At the end of a robot arm, this part joins the last joint's output to any tool with an ISO 9409-1-50-4-M6 face. The output is a ring 93.86 mm outside, with six radial M4 threads, every 60° from 30°. All heights are measured from the output face of the joint's gear: the ring's foot lies at 0.5 mm, its threads at 6.5 mm, its top at 13 mm and the tool face at 48 mm. The arm beside it is 106 mm across, and a 1.5 mm elastic band must cover the M4 screws flush. Two signal sockets with M10 threads enter from the side at 25 mm height, at 70° and 110°; the tool's dowel is at 90°. Their wires come up the middle, and a 20 mm sealing cap must close the way to the tool. The tool bends the flange with 60 N m at the tool face and 68 N m at the ring, and if it jams the joint twists it with up to 107 N m. We make 20 a year.

Everything here is round about one axis and the fits must be concentric, so I turn it from 6061 bar and drill the patterns on the mill.

The tool side follows the standard: a 63 mm spigot 6.5 mm high, a 31.5 mm recess, four M6 threads 10 mm deep on a 50 mm circle, and a 6 mm dowel hole. The other end is a skirt, bored to 94 mm, that slips over the ring with 0.14 mm of play. Six countersunk M4 screws hold it, each with about 4 x 68 / (6 x 0.094) = 480 N from the bending moment, and in a jam 107 / (6 x 0.047) = 380 N from the twist. There the outside steps down to 103 mm, so the band lies flush at 106.

Above the ring the skirt is 9 mm thick, enough for the sockets' M10 threads. The hollow inside, 88 mm wide, leaves room for their wires. A 20 mm bore through the web lets a fitter reach the wires, and then takes the sealing cap.

The part in FreeCAD (millimetres):

```python
"""Tool flange."""

import math
import FreeCAD as App
import Part
from FreeCAD import Vector

WRIST = 121                     # wrist centre to the tool flange
TO_X = App.Placement(Vector(), App.Rotation(Vector(0, 1, 0), 90))
PITCH = {2.5: 0.45, 3: 0.5, 4: 0.7, 5: 0.8, 6: 1, 8: 1.25, 10: 1.5, 12: 1.75, 16: 2, 20: 1.5}
TAP_DRILL = {2.5: 2.05, 3: 2.5, 4: 3.3, 5: 4.2, 6: 5, 8: 6.8, 10: 8.5, 12: 10.2, 16: 14, 20: 18.5}
CLEARANCE = {2.5: 2.9, 3: 3.4, 4: 4.5, 5: 5.5, 6: 6.6, 8: 9, 10: 11, 12: 13.5, 16: 17.5}
DRILL_POINT = 0.3               # height of a 118 degree point, in diameters


def spin(wire):
    """Revolves a closed profile in the XZ plane about z."""
    return Part.Face(wire).revolve(Vector(0, 0, 0), Vector(0, 0, 1), 360)


def polar(angle, radius, z):
    """A frame at an angle about z."""
    turn = App.Rotation(Vector(0, 0, 1), angle)
    return App.Placement(turn.multVec(Vector(radius, 0, z)), turn)


def circle_of(count, diameter, z=0, start=0):
    """Frames on a bolt circle."""
    return [polar(start + 360 * k / count, diameter / 2, z) for k in range(count)]


def round_rim(count, diameter, z, start=0):
    """Frames on a rim, each with its z pointing outward."""
    return [at * TO_X for at in circle_of(count, diameter, z, start)]


def drilled(places, d, depth, side):
    """Tools for drilled holes that enter at the frames' origins and run against their z."""
    r = d / 2
    profile = [(0, side[0][1]), *side, (r, -depth), (0, -depth - DRILL_POINT * d), (0, side[0][1])]
    tool = spin(Part.makePolygon([Vector(u, 0, v) for u, v in profile]))
    return [tool.transformed(at.toMatrix()) for at in places]


def sunk(places, m, depth, under=0.1):
    """For ISO 10642 heads whose tops lie at the frames, so far under the surface."""
    d, sink = CLEARANCE[m], round(2.24 * m + 2 * under + 0.04, 1)
    raised = [at * App.Placement(Vector(0, 0, under), App.Rotation()) for at in places]
    return drilled(raised, d, depth + under, [(sink / 2 + 0.3, 0.3), (d / 2, d / 2 - sink / 2)])


def tapped(places, m, thread):
    d = TAP_DRILL[m]
    return drilled(places, d, thread + 3 * PITCH[m], [(m / 2, 0.01), (m / 2, -thread), (d / 2, -thread)])


def tapped_through(places, m, wall):
    return tapped(places, m, wall + 2 * PITCH[m] + 0.2)


def reamed(places, d, depth):
    r = (d - 0.2) / 2
    return drilled(places, d - 0.2, depth + 1, [(d / 2, 0.01), (d / 2, -depth - 0.7), (r, -depth - 0.7)])


BAND_THICKNESS = 1.5
SPOKES = 6

# the link's rim
LINK_D, RIM_D, RIM_H = 106, 94, 13
SIDE_SCREW = 4
SIDE_PLACES = round_rim(SPOKES, LINK_D - 2 * BAND_THICKNESS - 0.8, RIM_H / 2, 180 / SPOKES)

J6_PLANE = 73
FLANGE_H = WRIST - J6_PLANE
FLANGE_CIRCLE, FLANGE_SPIGOT, FLANGE_RECESS, FLANGE_STEP = 50, 63, 31.5, 6.5
FLANGE_BORE = 20
FLANGE_SCREWS = circle_of(4, FLANGE_CIRCLE, FLANGE_H, 45)
FLANGE_DOWEL = App.Placement(Vector(0, FLANGE_CIRCLE / 2, FLANGE_H), App.Rotation())
TOOL_SOCKETS = [polar(angle, LINK_D / 2, 25) * TO_X for angle in (70, 110)]


def tool_flange_profile():
    r, band = LINK_D / 2, LINK_D / 2 - BAND_THICKNESS
    rim, inside = RIM_D / 2, RIM_D / 2 - 3
    spigot, recess, bore = FLANGE_SPIGOT / 2 - 0.015, FLANGE_RECESS / 2, FLANGE_BORE / 2
    step, floor, under = FLANGE_H - FLANGE_STEP, FLANGE_H - 6.2, FLANGE_H - 15
    fillet = 2
    points = [
        (inside, under - fillet), (inside, RIM_H), (rim, RIM_H),
        (rim, 0.5), (rim + 0.5, 0),
        (band - 0.3, 0), (band, 0.3),
        (band, RIM_H), (r, RIM_H),
        (r, step - 6), (r - 6, step),
        (spigot, step),
        (spigot, FLANGE_H - 1), (spigot - 1, FLANGE_H),
        (recess + 1, FLANGE_H), (recess, FLANGE_H - 1),
        (recess, floor), (bore, floor),
        (bore, under), (inside - fillet, under),
    ]
    points = [Vector(u, 0, v) for u, v in points]
    reach = fillet * (1 - math.sqrt(0.5))
    arc = Part.Arc(points[-1], Vector(inside - reach, 0, under - reach), points[0]).toShape()
    return Part.Wire(Part.makePolygon(points).Edges + [arc])


TOOL_FLANGE_HOLES = (
    sunk(SIDE_PLACES, SIDE_SCREW, (LINK_D - RIM_D) / 2, 0.4)
    + tapped(FLANGE_SCREWS, 6, 10)
    + reamed([FLANGE_DOWEL], 6, 6.5)
    + tapped_through(TOOL_SOCKETS, 10, 9.5)
)


def make_tool_flange():
    flange = spin(tool_flange_profile())
    return flange.cut(TOOL_FLANGE_HOLES)


result = make_tool_flange()
Part.show(result)
```
